A small wall-climbing car carries each wheel on a gearmotor that lies on a 1.6 mm board, and this part holds the motor down. Take as datum the board's face under the motor's axis, at the inner end of the square 12 x 10 mm gearbox. From there the can runs 14.2 mm inboard; it is 12 mm wide with round sides, and its flats, 6.6 mm wide, are 9.85 to 10 mm apart. Its top has two lengthwise grooves 5.5 mm long, 1 wide and 0.4 deep, 4.6 apart, centred 6.5 inboard. The board has 2.2 mm holes 4 mm inboard and 9.3 to either side. The wheel, 16.3 mm outboard, is pushed up with 1.9 N and, at the wall 12 mm below the datum, sideways with as much; a stall twists the motor with 0.16 N m. A USB plug passes 11.4 mm above the board. We need 2,000 a year, for indoor use.

The can's height varies by 0.15 mm, so a rigid cap would leave thin motors loose. I make the roof a leaf spring, 1.05 mm thick, with a pad at mid-span. Two pips on the pad reach down to 9.65 mm above the feet. They touch the thinnest can and flatten on a thicker one as the screws draw the feet down.

The wheel's loads lever about the can's inner end to 1.9 x (30.5 + 12) / 11.7 = 7 N at the pad's outer end. In a stall the roof beside the pad stops the can from rolling, with 160 / 6.6 = 24 N. A shoulder 0.8 mm thick at the outer end meets the gearbox's corners and takes inward pushes. Two nibs lie loosely in the grooves.

At 2,000 a year, ABS in a two-plate mould pays. The seat opens toward the feet and the ears' hexagonal pockets for M2 nuts open the other way, so there are no slides. The top, 11.1 mm above the feet, passes under the plug.

CAD program (CadQuery, mm):

```python
"""Motor bracket. Origin between the feet, on the line of the screws; the gearbox butts against the +x end."""

import cadquery as cq
from math import cos, radians, tan

M2_HOLE = 2.2
DRAFT = 0.6
SLOPE = tan(radians(DRAFT))
N20_W = 12
N20_H = 10
GEARBOX_L = 9
CAN_GROOVES = 4.6
CAN_GROOVE_Z = -15.5
BOARD_W = 83
BOARD_EAR_R = 4.2
BRACKET_L, BRACKET_W, BRACKET_H, BRACKET_EDGE_R = 11.7, 14.4, 11.1, 0.6
BRACKET_HOLES, BRACKET_EAR_R, BRACKET_EAR_T = 18.6, 4, 2.8
NUT_POCKET_AF, NUT_POCKET_DEPTH = 4.15, 1.1
BRACKET_DRAW, BRACKET_PLAY, CHANNEL_R = 0.1, 0.2, 1.6  # the roof meets the can before the feet meet the board, and the screws draw them down
ROOF_PAD = (9, 1.6, 0.15)  # length, width and height: the roof bears on the can at mid-span only, as a leaf spring
CRUSH_PIP, PIP_PITCH = (0.5, 0.2, 0.25), 5  # root, tip and height: two pips on the pad reach the thinnest can, and flatten on a thicker one
SHOULDER_T, NIB = 0.8, (3.4, 0.6, 0.35)  # the wall that the gearbox butts on; two nibs that lie loosely in the can's grooves
BRACKET_X = BOARD_W / 2 - BOARD_EAR_R
GEARBOX_X = BRACKET_X + BRACKET_EAR_R + GEARBOX_L


def bracket_channel():
    """The seat of the N20 can, 12 x 10."""
    height = N20_H - BRACKET_DRAW + ROOF_PAD[2]
    foot = (N20_W + BRACKET_PLAY + N20_H * SLOPE) / 2
    top = foot - height * SLOPE
    return (
        cq.Sketch()
        .polygon([(-foot, 0), (foot, 0), (top, height), (-top, height), (-foot, 0)])
        .vertices(">Y")
        .fillet(CHANNEL_R)
    )


channel, can_top, pad_x = bracket_channel(), N20_H - BRACKET_DRAW, BRACKET_EAR_R - BRACKET_L + BRACKET_PLAY + ROOF_PAD[0] / 2
screws = [(0, -BRACKET_HOLES / 2), (0, BRACKET_HOLES / 2)]

bracket = (
    cq.Workplane("XY")
    .center(BRACKET_EAR_R - BRACKET_L / 2, 0)
    .rect(BRACKET_L, BRACKET_W)
    .extrude(BRACKET_H, taper=DRAFT)
    .faces(">Z")
    .edges("|X")
    .fillet(BRACKET_EDGE_R)
)
feet = (
    cq.Workplane("XY")
    .slot2D(BRACKET_HOLES + 2 * BRACKET_EAR_R, 2 * BRACKET_EAR_R, 90)
    .extrude(BRACKET_EAR_T, taper=DRAFT)
)
can_seat = (
    cq.Workplane("YZ", origin=(BRACKET_EAR_R - SHOULDER_T, 0, 0))
    .placeSketch(channel)
    .extrude(-BRACKET_L)
)
bracket = bracket.union(feet).cut(can_seat)

# the last of the seat follows the round can, so that the corners of the square gearbox find a shoulder
round_can = (
    cq.Workplane("YZ")
    .center(0, N20_H / 2)
    .circle(N20_W / 2 + BRACKET_PLAY)
    .extrude(BRACKET_L)
    .union(cq.Workplane("YZ").rect(BRACKET_W, N20_H).extrude(BRACKET_L))
)
bracket = bracket.cut(
    cq.Workplane("YZ").placeSketch(channel).extrude(BRACKET_L).intersect(round_can)
)

roof_pad = (
    cq.Workplane("XY", origin=(pad_x, 0, can_top))
    .rect(*ROOF_PAD[:2])
    .extrude(ROOF_PAD[2])
)
pip = cq.Solid.makeCone(
    CRUSH_PIP[0] / 2, CRUSH_PIP[1] / 2, CRUSH_PIP[2], cq.Vector(0, 0, 0), cq.Vector(0, 0, -1)
)
pips = (
    cq.Workplane("XY", origin=(pad_x, 0, can_top))
    .pushPoints([(-PIP_PITCH / 2, 0), (PIP_PITCH / 2, 0)])
    .eachpoint(lambda loc: pip.moved(loc), True)
)
nibs = (
    cq.Workplane("XY", origin=(GEARBOX_X + CAN_GROOVE_Z - BRACKET_X, 0, can_top - NIB[2]))
    .pushPoints([(0, -CAN_GROOVES / 2), (0, CAN_GROOVES / 2)])
    .slot2D(*NIB[:2])
    .extrude(NIB[2] + ROOF_PAD[2])
)
bracket = bracket.union(roof_pad).union(pips).union(nibs)

nut_pockets = (
    cq.Workplane("XY", origin=(0, 0, BRACKET_EAR_T))
    .pushPoints(screws)
    .polygon(6, NUT_POCKET_AF / cos(radians(30)))
    .extrude(-NUT_POCKET_DEPTH)
)
screw_holes = (
    cq.Workplane("XY")
    .pushPoints(screws)
    .circle(M2_HOLE / 2)
    .extrude(BRACKET_H, both=True)
)
result = bracket.cut(nut_pockets).cut(screw_holes)
```
